This lid closes the rear part of a server sled, comes off without tools by sliding 8 mm rearward and lifting, and may carry the sled's 10 kg. Datums are the sled's front edge, middle and underside: the outline is 250.2 mm wide and 42.1 mm high, the tray's walls stand at x = ±124.2 mm above 28.2 mm, with L-slots for 5 mm pins at y = 138 and 377 mm, height 34.5 mm, and the lid runs from a stepped lip at y = 92 mm to 588 mm, or 572 mm right of x = 95 mm, with 5 mm free behind. A latch with a 13.5 mm square thumb pad sits at (-107.7, 156.5), a 204 × 366 mm service label at (-15, 375), a 245 × 6 mm sealing strip lies across at y = 138.5 mm, and air needs 1,500 mm² of small openings ahead of it; 30,000 a year, at low cost.

A large, shallow lid at this volume and price is a progressive-die stamping. I use 0.8 mm galvanised strip, which needs no paint.

The top and two skirts form a channel. The skirts reach down to 28.6 mm, lie 0.1 mm outside the tray's walls and stay within the outline. Four countersunk holes take flush-riveted pins for the L-slots. The front edge laps over the stepped lip, and the rear edges are folded back over most of their width, which stiffens the wide opening.

Three rows of 35 square vents, 4.1 mm across, open about 1,740 mm². They sit in a band recessed by 0.3 mm. The bends are relieved at the ends of the sealing strip. An opening of 19.5 × 16.5 mm leaves the latch's pad free to sink, with two rivet holes ahead of it. Three grooves at the right give the other thumb a grip for sliding. There is also a 25 mm slot near the right rear.

The part in FreeCAD (millimetres):

```python
"""Cover."""

import FreeCAD as App
import Part
from FreeCAD import Vector

HALF = 125.1
HEIGHT = 42.1
SHEET = 0.8
ROOF = HEIGHT - SHEET
LEFT_END, RIGHT_END, LIP_EDGE = 588, 572, 95
HEMS = [((-116, 90), LEFT_END, 592), ((98, 121), RIGHT_END, 575.5)]  # across, root, end; left open
SKIRT_Z = 28.6
SEAM = 92
RECESS = 0.3
PIN_HEAD = 5.2
STUD_Z = 34.5
RIVET_D = 2.5
HEAD_H = 0.55
COVER_STUDS = (138, 377)
TOP_VENT, TOP_VENT_PITCH, TOP_VENT_AT, TOP_VENTS = 4.1, 5.3, (1, 124.8), (35, 3)
BAND_Y, GRIP_X, GRIP_GROOVES, COVER_SLOT = (115.5, 134), (98, 115), (150, 156, 162), (94, 553.5)
GASKET_Y = 138.5
GASKET_W = 6
GASKET_L = 245
LATCH_X = -107.7
LATCH_Y = 156.5
LATCH_W = 13.5
LATCH_RIVETS = [(LATCH_X + dx, 126.5) for dx in (-5.8, 5.8)]


def span(middle, size):
    return middle - size / 2, middle + size / 2


def block(x, y, z):
    """A block between three pairs of limits."""
    low = Vector(*[min(pair) for pair in (x, y, z)])
    size = [abs(b - a) for a, b in (x, y, z)]
    return Part.makeBox(*size, low)


def edges_along(shape, axis):
    return [e for e in shape.Edges if abs(e.tangentAt(e.FirstParameter).dot(axis)) > 0.99]


def rounded(x, y, z, r):
    """A block with its upright edges rounded."""
    body = block(x, y, z)
    return body.makeFillet(r, edges_along(body, Vector(0, 0, 1)))


def hem(x, root, end):
    """The sheet's edge, folded under itself."""
    inner = 0.8 * SHEET
    outer = inner + SHEET
    y, middle = end - outer, HEIGHT - outer
    tip = y - 4 * SHEET

    def at(py, pz):
        return Vector(x[0], py, pz)

    wire = Part.Wire([
        Part.makeLine(at(root, HEIGHT), at(y, HEIGHT)),
        Part.Arc(at(y, HEIGHT), at(y + outer, middle), at(y, middle - outer)).toShape(),
        Part.makeLine(at(y, middle - outer), at(tip, middle - outer)),
        Part.makeLine(at(tip, middle - outer), at(tip, middle - inner)),
        Part.makeLine(at(tip, middle - inner), at(y, middle - inner)),
        Part.Arc(at(y, middle - inner), at(y + inner, middle), at(y, ROOF)).toShape(),
        Part.makeLine(at(y, ROOF), at(root, ROOF)),
        Part.makeLine(at(root, ROOF), at(root, HEIGHT)),
    ])
    return Part.Face(wire).extrude(Vector(x[1] - x[0], 0, 0))


def recess(x, y, h=RECESS, r=3):
    """The drafted form of a recess, hanging from the sheet's lower face."""
    lap = 0.1  # the draft runs on this far into the sheet
    d = h + lap
    body = rounded((x[0] - d, x[1] + d), (y[0] - d, y[1] + d), (ROOF - h, ROOF + 2 * lap), r + d)
    rim = [e for e in body.Edges if e.CenterOfMass.z < ROOF - h + 1e-4]
    return body.makeChamfer(d, rim)


def lid(y0, y1):
    """The channel of top and skirts, between two places along y."""

    def bent(x, top, r):
        body = block((-x, x), (y0, y1), (SKIRT_Z, top))
        bends = [e for e in edges_along(body, Vector(0, 1, 0)) if e.CenterOfMass.z > top - 1e-4]
        return body.makeFillet(r, bends)

    outside = bent(HALF, HEIGHT, 2 * SHEET)
    inside = bent(HALF - SHEET, ROOF, SHEET)
    return outside.cut(inside)


COVER_FORMS = [
    recess((-118, -97.5), BAND_Y, r=2), recess((-95, 104), BAND_Y, r=2),  # one band in two
    recess((-94, 91), (148, 189)),  # it stops short of the service label
    *[recess(GRIP_X, span(y, 3.2), 0.6, 1) for y in GRIP_GROOVES],  # thumb grip
]

cover = lid(SEAM + 0.3, LEFT_END)
cover = cover.cut(block((LIP_EDGE, HALF), (RIGHT_END, LEFT_END), (0, HEIGHT)))
for side in (-1, 1):  # reliefs in the bends, at the gasket's ends
    cover = cover.cut(
        block((side * GASKET_L / 2, side * HALF), span(GASKET_Y, GASKET_W + 2), (HEIGHT - 2.5 * SHEET, HEIGHT))
    )
for x, root, end in HEMS:
    cover = cover.fuse(hem(x, root, end))
cover = cover.removeSplitter()

for form in COVER_FORMS:
    cover = cover.fuse(form).cut(form.translated(Vector(0, 0, SHEET)))

for side in (1, -1):
    inward = Vector(-side, 0, 0)
    for y in COVER_STUDS:
        at = Vector(side * HALF, y, STUD_Z)
        hole = Part.makeCylinder(PIN_HEAD / 2 - HEAD_H, 2 * SHEET, at, inward)
        sink = Part.makeCone(PIN_HEAD / 2, 0, PIN_HEAD / 2, at, inward)
        cover = cover.cut([hole, sink])

through = (ROOF - 1, ROOF + 1)

vent = rounded(span(TOP_VENT_AT[0], TOP_VENT), span(TOP_VENT_AT[1], TOP_VENT), through, 0.5)
columns, rows = TOP_VENTS
vents = [
    vent.translated(Vector((i - (columns - 1) / 2) * TOP_VENT_PITCH, (j - (rows - 1) / 2) * TOP_VENT_PITCH, 0))
    for i in range(columns)
    for j in range(rows)
]
latch = rounded(span(LATCH_X, LATCH_W + 6), span(LATCH_Y + 0.5, LATCH_W + 3), through, 1)

slot_x, slot_y = COVER_SLOT
left, right = span(slot_x, 3.5)
front, back = span(slot_y, 25 - 3.5)
a, b, c, d = [Vector(x, y, ROOF - 1) for x, y in ((left, front), (right, front), (right, back), (left, back))]
slot = Part.Face(Part.Wire([
    Part.Arc(a, Vector(slot_x, front - 3.5 / 2, ROOF - 1), b).toShape(),
    Part.makeLine(b, c),
    Part.Arc(c, Vector(slot_x, back + 3.5 / 2, ROOF - 1), d).toShape(),
    Part.makeLine(d, a),
])).extrude(Vector(0, 0, 2))

rivets = [Part.makeCylinder(RIVET_D / 2 + 0.05, 2, Vector(x, y, ROOF - 1)) for x, y in LATCH_RIVETS]

result = cover.cut([*vents, latch, slot, *rivets])
Part.show(result)
```
